- Connects a rover's steering arm to the fixed middle of a driven wheel, standing just inboard of that wheel.
- Datum: wheel axis and the leg's outboard face. The wheel's edge turns 3 outboard of this face, and the heads of the wheel's screws 1.35.
- Wheel drive: a carrier flange, 45 diameter and 5 thick, sits inboard of the face. Six M3 screws on a 34 circle pass through from inboard.
- A felt ring, 45 x 54, is glued round that flange.
- A cable plug, 14.5 across its corners, must pass on the wheel axis. A slit rubber bush, made for a 16 hole in 7 plate, then closes the hole round the 8 cable.
- Top: the arm's underside is 130 above the axis. It is 30 wide and has two M5 screws at ±8, entering 15 deep. A heel under it reaches 6 down the leg's outboard face and locates the leg.
- Inboard face: an M4 cable post, 32 up and 8 to one side.
- Load: up to 133 N of weight, acting 62 from the leg's middle, and 94 N of wheel pull at the ground, 106 below the axis.
- Sand all round. Eight a year.

With 94 N at the ground, the top of the leg sees 94 x 0.236 = 22 N m across its width, and 133 x 0.062 = 8 N m across its thickness. In a 30 x 12 mm section with the two screw holes taken off, that is about 14 and 12 MPa. The pull also acts 62 mm outboard of the leg's middle, and twists it with 94 x 0.062 = 5.8 N m, about 5 MPa in shear. The size is set by the joints instead: 12 mm leaves metal round the M5 threads, and 30 mm matches the arm.

- Milled from 6061 flat bar and anodised black.
- The foot widens to a 54 mm boss, as large as the felt ring it carries, with 15 mm radii into the shank.
- A 45 mm pocket, 5 mm deep, centres the drive's flange and leaves 7 mm of metal behind it for the six screws.
- A 16 mm hole on the axis passes the 14.5 mm plug.
- The M5 threads are 17 mm deep for 15 mm of screw.

CAD program (build123d, mm):

```python
"""Leg. x runs up the leg from the axle; z = 0 is the face toward the wheel."""

import math
from build123d import *

AXLE_Z = 106
PITCH = {2: 0.4, 2.5: 0.45, 3: 0.5, 4: 0.7, 5: 0.8, 6: 1}
CLEAR = {2: 2.4, 2.5: 2.9, 3: 3.4, 4: 4.5, 5: 5.5, 6: 6.6}
LEAD = 0.5  # lead-in chamfer
LEG_TAP = 17
HOUSING_PCD = 34
HOUSING_SCREWS = 6
CARRIER_FLANGE_D = 45
LEG_W = 30
LEG_T = 12
LEG_BOSS_D = 54
LEG_POCKET, LEG_CABLE_D, LEG_SCREW_Y = 5, 16, 8  # the harness's plug, 14.5 across its corners, passes before the slit bush goes in
ARM_Z = 236
LEG_GRIP_AT = (32, 8)
HIGH = (Align.CENTER, Align.CENTER, Align.MAX)
UP = (0, 0, 1)
DOWN = (0, 0, -1)
RIGHT = (1, 0, 0)


def facing(at, normal, x_dir=None):
    """A place on a face: z points out of the material."""
    return Location(Plane(origin=at, z_dir=normal, x_dir=x_dir))


def circle(pcd, count, z=0, start=0):
    """The points of a bolt circle."""
    turns = [math.radians(start + 360 * i / count) for i in range(count)]
    return [(pcd / 2 * math.cos(a), pcd / 2 * math.sin(a), z) for a in turns]


def drill(points, normal, d, depth):
    with Locations(*[facing(p, normal) for p in points]):
        Cylinder(d / 2, depth, align=HIGH, mode=Mode.SUBTRACT)


def tap(points, normal, d, depth):
    """A blind thread, with three pitches of tap drill under it."""
    drill(points, normal, d, depth)
    drill(points, normal, d - PITCH[d], depth + 3 * PITCH[d])


def lead_in(at, normal, d):
    with Locations(facing(at, normal)):
        Cone(d / 2 - LEAD, d / 2 + LEAD, 2 * LEAD, align=HIGH, mode=Mode.SUBTRACT)


def housing_holes(z):
    return circle(HOUSING_PCD, HOUSING_SCREWS, z, 30)


LEG_L = ARM_Z - AXLE_Z
LEG_TAPS, LEG_GRIP_SEAT = [(LEG_L, s * LEG_SCREW_Y, -LEG_T / 2) for s in (-1, 1)], [(*LEG_GRIP_AT, -LEG_T)]

with BuildPart() as leg:
    with BuildSketch() as outline:
        Circle(LEG_BOSS_D / 2)
        Rectangle(LEG_L, LEG_W, align=(Align.MIN, Align.CENTER))
        fillet([v for v in outline.vertices() if 0 < v.X < LEG_BOSS_D / 2], 15)
    extrude(amount=-LEG_T)
    drill([(0, 0, 0)], UP, CARRIER_FLANGE_D, LEG_POCKET)
    lead_in((0, 0, 0), UP, CARRIER_FLANGE_D)
    Hole(LEG_CABLE_D / 2)
    lead_in((0, 0, -LEG_T), DOWN, LEG_CABLE_D)
    drill(housing_holes(0), UP, CLEAR[3], LEG_T)
    tap(LEG_TAPS, RIGHT, 5, LEG_TAP)
    drill(LEG_GRIP_SEAT, DOWN, 4, LEG_T)

result = leg.part
```
